Four sliding arms of a glass lifter run in sockets that radiate from its hub. This is the socket with its clamp knob on the right, seen looking outward with the glass, which lies at the socket's back, underneath. Distances are from the hub's axis.

The arm is a 40 mm square tube. Its elbow comes in to 520 mm, and a 2 mm plastic lip must fit between. Fully out, the arm's inner end lies at 345 mm. A 7 mm plunger pins it from behind at 460 mm, and an M10 knob screw presses on its front right corner at 485 mm.

The hub's plates grip the socket front and back, 45 mm apart; a 36 mm wide tongue backs it out to 320 mm. Another 45 mm tube radiates from the hub 45 degrees away. With the pane flat, a pad pulls 785 N at 1165 mm, square to the plates, and another pulls 785 N on the socket at 279 mm. Yearly need: 240.

Precision square tube of 45 x 45 x 2 mm in S355 fills the gap between the hub's plates and leaves 41 mm inside, so the arm slides with 0.5 mm a side. It only needs sawing and two drilled holes.

Where the tongue ends, the outer pad bends it with 785 N x 845 mm = 663 N m, which gives about 150 MPa.

The tube runs from 60 to 518 mm. Two 45 mm tubes at 45 degrees meet inside 54 mm, so 60 mm keeps them apart. At 518 mm the plastic lip just fits in front of the elbow. The arm still has 173 mm of guidance when fully out.

An 8.5 mm hole in the back wall passes the 7 mm plunger. An 11 mm hole, drilled square to the front right corner, passes the M10 screw, which then presses the arm into the opposite corner.

The model, in build123d:

```python
"""Right socket."""

import math
from collections import namedtuple
from build123d import *

SOCKET, SOCKET_WALL, SOCKET_CORNER = 45, 2, 4  # sockets and arms are precision tube EN 10305-5, +-0.3, with the inside seam scarfed
SOCKET_END = 518
SOCKET_START = 60
KNOB_R = 485
PLUNGER_R = 460
PLUNGER_HOLE = 8.5
UP = (Align.CENTER, Align.CENTER, Align.MIN)
Drilled = namedtuple("Drilled", "at way d depth thread thread_depth reamed sink", defaults=(None, 0, False, 0))


def drill(holes, point=True):
    for hole in holes:
        with Locations(Plane(hole.at, z_dir=hole.way)):
            Cylinder(hole.d / 2, hole.depth, align=UP, mode=Mode.SUBTRACT)
            if hole.thread:
                Cylinder(hole.thread[0] / 2, hole.thread_depth, align=UP, mode=Mode.SUBTRACT)
            if hole.sink:
                Cone(hole.sink / 2, 0, hole.sink / 2, align=UP, mode=Mode.SUBTRACT)
            if point:
                with Locations((0, 0, hole.depth)):
                    Cone(hole.d / 2, 0, 0.3 * hole.d, align=UP, mode=Mode.SUBTRACT)


def polar(r, angle):
    return r * math.cos(math.radians(angle)), r * math.sin(math.radians(angle))


def tube(w, h, wall, corner, plane):
    with BuildSketch(plane) as section:
        RectangleRounded(w, h, corner)
        RectangleRounded(w - 2 * wall, h - 2 * wall, corner - wall, mode=Mode.SUBTRACT)
    return section.sketch


SOCKET_APEX = (SOCKET / 2 - SOCKET_CORNER) * math.sqrt(2) + SOCKET_CORNER


def socket_holes(hand):
    """For the knob, square to a front corner, and for the plunger."""
    corner = 90 - 45 * hand
    return [Drilled((KNOB_R, *polar(SOCKET_APEX, corner)), (0, *polar(-1, corner)), 11, 10), Drilled((PLUNGER_R, 0, -SOCKET / 2), (0, 0, 1), PLUNGER_HOLE, SOCKET_WALL + 2)]


end = SOCKET_END
holes = socket_holes(-1)

with BuildPart() as part:
    extrude(tube(SOCKET, SOCKET, SOCKET_WALL, SOCKET_CORNER, Plane.YZ.offset(SOCKET_START)), end - SOCKET_START)
    drill(holes)

result = part.part
```
